Two of these tie the rover's side plates together at the top, one at each end, and carry the equipment deck. The same part must fit both ends; 600 a year.

Take x outward from the rover's mid-length, y from its centre plane and z from the ground. The side plates' inner faces are at y = ±98.8. M4 screws come through them at (x 70, z 153) and (x 51, z 146). The top face is at z = 161, where an end cover's edge rests on it from x = 90 outward. Inside x = 63 each side plate has a folded lip at the top that reaches in to y = ±88.

Deck standoffs stand at x = 78, y = ±88, each held by an M3 screw from below. At the front only, a computer shelf is screwed down from above with two M3, at x = 72, 36 mm left and 19 mm right of the centre. The payload puts 25 N on each member.

The member joins two upright walls and offers a level seat, so it is a folded channel: 1.2 mm DC01 steel, laser cut, with a skirt along the inner edge and an end folded down at each side plate. The 12 mm skirt stiffens the strip, which is 31 mm wide, across its span. It stops at y = ±84, 4 mm short of the side plates' lips.

Each end carries a tongue that runs below the lip to x = 44. This puts the two M4 screws 20 mm apart, so the joint resists turning when the load pushes the deck lengthwise; two screws within the strip's own width would sit closer.

The M4 screws come from outside and the shelf's from above, where no spanner reaches the back, so those holes are 5.4 and 4.2 mm for clinch nuts. The standoffs have plain 3.4 mm holes. Both members get the shelf's holes, which keeps them one part.

The M4 nut at x = 70 sets the tongue's height. Above the tongue the folded end starts at x = 64.5. A tongue 14 mm high would end level with that hole and leave only 5.5 mm from its centre to the edge, and an M4 clinch nut needs about 7 mm, or the edge bulges and the nut holds less. So the tongue is 18.5 mm high and reaches up to z = 157.5; the nearest edge is then the corner 5.5 mm inward and 4.5 mm up, 7.1 mm away. The side plates' lips, 1.2 mm sheet bent to a 1.2 mm inside radius, begin to curve in at z = 158.6, which leaves 1.1 mm above the tongue.

The model, in build123d:

```python
"""Cross member. Built face down: z runs into the body."""

from build123d import *

SIDES = (-1, 1)
THIN = 1.0
STEEL = 1.2
CLEAR = {2.5: 2.9, 3: 3.4, 4: 4.5}
CLINCH_HOLE = {2.5: 4.2, 3: 4.2, 4: 5.4}
HALF_W = 100
TOP = 162
RIM_Z = TOP - THIN  # top edge of the side plates
INNER_W = HALF_W - STEEL
CROSS_SCREWS = [(70, 153), (51, 146)]  # x, z on the side plates
LIP_X = 63
LIP_W = 12
CROSS_X0 = 61
CROSS_X1 = 92
CROSS_SKIRT = 86
CROSS_DROP = 22
CROSS_REACH = 44
CROSS_TONGUE = 18.5  # height; keeps the edge 7 from the upper M4 nut, and clears the side plates' lips
STANDOFF_AT = (78, 88)
COMPUTER_AT = (-45, 7)  # origin of the computer shelf; here x runs to the rover's rear
SHELF_SCREWS = [(-27, -43), (-27, 12)]


def inset(points, t):
    """The line that runs t to the left of an open line of straights."""
    corners = [Vector(p) for p in points]
    lefts = [Vector(0, 0, 1).cross((b - a).normalized()) for a, b in zip(corners, corners[1:])]
    pairs = zip(lefts[:1] + lefts, lefts + lefts[-1:])
    return [tuple(p + (m + n) * (t / (1 + m.dot(n))))[:2] for p, (m, n) in zip(corners, pairs)]


def folded(points, t):
    """Section of a sheet that lies to the left of a line, bent to an inside radius of t."""
    other = inset(points, t)
    with BuildSketch() as section:
        Polygon(*points, *other[::-1], align=None)
        for k in range(1, len(points) - 1):
            turns_left = (Vector(points[k]) - Vector(points[k - 1])).cross(Vector(points[k + 1]) - Vector(points[k])).Z > 0
            for corner, outside in ((points[k], turns_left), (other[k], not turns_left)):
                fillet(section.vertices().sort_by_distance(corner)[0], 2 * t if outside else t)
    return section.sketch


def flange(a, b, t, reach, corner=2):
    """A flange folded up from the edge a to b of a sheet that lies on XY, to the left of that edge."""
    along = Vector(b) - Vector(a)
    across = Plane(origin=a, x_dir=along.cross(Vector(0, 0, 1)), z_dir=-along)
    with BuildPart() as lip:
        with BuildSketch(across):
            add(folded([(-t, 0), (2 * t, 0), (2 * t, reach)], t))
        extrude(amount=-along.length)
        if corner:
            fillet(lip.edges().group_by(Axis.Z)[-1].sort_by(SortBy.LENGTH)[:2], corner)
    return lip.part


x0, x1, y, start = CROSS_X0 + 2 * STEEL, CROSS_X1, INNER_W - 2 * STEEL, LIP_X + 1.5
half = [(x1, y), (start, y), (start, CROSS_SKIRT), (x0, CROSS_SKIRT - 2)]
with BuildPart() as member:
    with BuildSketch():
        Polygon(*half, *[(u, -v) for u, v in half[::-1]], align=None)
        with Locations(*[(STANDOFF_AT[0], side * STANDOFF_AT[1]) for side in SIDES]):
            Circle(CLEAR[3] / 2, mode=Mode.SUBTRACT)
        with Locations(*[(-COMPUTER_AT[0] - u, COMPUTER_AT[1] + v) for u, v in SHELF_SCREWS]):
            Circle(CLINCH_HOLE[3] / 2, mode=Mode.SUBTRACT)
    extrude(amount=STEEL)
    add(flange(half[-1], (x0, -half[-1][1]), STEEL, LIP_W))
    add(flange((x1, y), (start, y), STEEL, CROSS_DROP, 0))
    add(flange((start, -y), (x1, -y), STEEL, CROSS_DROP, 0))
    with BuildSketch(Plane.XZ.offset(-INNER_W), Plane.XZ.offset(INNER_W - STEEL)):
        with Locations((CROSS_REACH, CROSS_DROP)):
            RectangleRounded(start + 6 - CROSS_REACH, CROSS_TONGUE, 3, align=(Align.MIN, Align.MAX))
    extrude(amount=STEEL)
    with Locations(*[Pos(x, 0, RIM_Z - z) * Rot(90, 0, 0) for x, z in CROSS_SCREWS]):
        Cylinder(CLINCH_HOLE[4] / 2, 2 * HALF_W, mode=Mode.SUBTRACT)

result = member.part
```
